Two upright members form the face of a pusher that squares a stack of eight plastic pallets from the side. Design one of them. Heights are from the pusher's middle.
- The stack reaches from 560 mm below to 600 mm above. Every pallet must be touched. Chains run at the lower limit, and a rail crosses 620 mm above.
- A bridge behind the member drives it, through two M8 screws 60 mm above and below the middle.
- Guide brackets lie on one of its sides, with M8 screws at ±220 and ±440 mm, 20 mm behind the pushing face.
- Worst load: 880 N from the lowest pallet, 488 mm down, all on one member.
- Fitters shift the brackets to suit their guides. Yearly need: 80.

Screws arrive from behind and from one side, and some must shift on site. A slotted 40 × 40 mm profile in 6063-T6 gives a slot on every face, with the side slot exactly 20 mm behind the pushing face. Nuts slide in from the end, so the bar is only sawn to length and anodised, with no holes.

It is 1,080 mm long. The lower end stays 20 mm above the chains and still covers 125 mm of the lowest pallet. The upper end covers 85 mm of the top one.

The worst load bends it from the bridge's lower screw: 880 N × 428 mm = 377 N m. The section modulus is about 5,600 mm³, so the stress is 67 MPa, well under what the alloy bears, even without the brackets' help.

The part in OpenSCAD (millimetres):

```openscad
// Pusher bar. Its lower end lies on z = 0, and the pusher's middle at z = 540.

$fn = 96;
eps = 0.01;

CELL = 40;
CORE_D = 6.8;
PROFILE_R = 3;
SLOT_8 = [[4.1, -eps], [4.1, 4.5], [10.5, 4.5], [10.5, 7.5], [5, 13]];  // half width, depth
BAR_L = 1080;

function slot_points(flank) = concat(
    [for (p = flank) [-p[0], p[1]]],
    [for (i = [len(flank) - 1 : -1 : 0]) flank[i]]
);

// 40 series profile with 8 mm slots, one cell.
module profile_section() {
    difference() {
        offset(r = PROFILE_R) offset(delta = -PROFILE_R)
            square(CELL, center = true);
        for (a = [0 : 90 : 270])
            rotate(a) {
                translate([0, -CELL / 2]) polygon(slot_points(SLOT_8));
                translate([(CELL - 10) / 2, (CELL - 10) / 2]) square(5, center = true);
            }
        circle(d = CORE_D);
    }
}

linear_extrude(height = BAR_L) profile_section();
```
